- Needed: 40 a year, one with each crystal growth furnace.
- The vessel holds a crucible of gallium arsenide. The customer loads it, closes it gas-tight with a cap and pumps it out.
- Datum: the top rim of the support tube in which it hangs. The tube's 45° seat widens from 94 mm diameter at −2 mm to 98 mm at 0.
- Crucible, outside: a 10 mm seed well from −94 mm, a 45° cone from −39.8 mm, and a 106 mm barrel from +8.2 to +210 mm.
- The cap, 115 mm outside, joins at +230 mm.
- Below: thermocouples leave 22 mm free round the seed well, and a cooling rod ends at −110 mm.
- The furnace bore is 146 mm.
- Contents weigh about 75 N.
- Pressure: vacuum inside when cold, against 1 bar outside; about 0.9 bar of arsenic inside at 1,238 °C.
- Nothing may contaminate the crystal.

Quartz glass is clean, gas-tight and heat-proof, and the customer can fuse a cap to it on the bench. A tube is drawn down over a graphite mandrel on the glass lathe, which forms cone and seed well in one piece, and then annealed.

- **Wall:** 3 mm throughout. The highest pressure load comes cold: 0.1 MPa x 57.5 / 3 = 1.9 MPa, in compression. When the quartz is hot and soft, arsenic balances most of it: 0.01 x 57.5 / 3 = 0.2 MPa.
- **Barrel:** 115 mm outside, 109 mm inside, so the crucible slides in with 1.5 mm a side.
- **Cone:** 45° inside and out. The crucible rests on its inner face, and the outer face centres itself on the support.
- **Seed well:** 12 mm bore, 18 mm outside. The crucible's well hangs free, with 1 mm a side and 3 mm below it, so it bears no weight. Outside, 2 mm remain to the thermocouples and 10 mm to the rod.

The part in CadQuery (millimetres):

```python
"""Ampoule. z = 0 is the underside of the seed well; the support tube's top rim, the brief's datum, is at z = 100."""

import math
import cadquery as cq

AMPOULE_R = 57.5
AMPOULE_H = 330
QUARTZ_WALL = 3
CONE_APEX, AMPOULE_WELL_R = 51, 9


def vessel(well, barrel, floor, inset, top):
    """Seed well, 45 degree cone and barrel; the cone lies so far inside the ampoule's outer one."""
    rise = CONE_APEX + inset * math.sqrt(2)
    return [(0, floor), (well, floor), (well, rise + well), (barrel, rise + barrel), (barrel, top)]


def filled(profile):
    """A profile of (radius, z) closed to the axis and revolved about z."""
    return (
        cq.Workplane("XZ")
        .polyline([*profile, (0, profile[-1][1])])
        .close()
        .revolve(360, (0, 0, 0), (0, 1, 0))
    )


AMPOULE_OUTSIDE, AMPOULE_INSIDE = (
    vessel(AMPOULE_WELL_R - wall, AMPOULE_R - wall, wall, wall, AMPOULE_H) for wall in (0, QUARTZ_WALL)
)

result = filled(AMPOULE_OUTSIDE).cut(filled(AMPOULE_INSIDE))
```
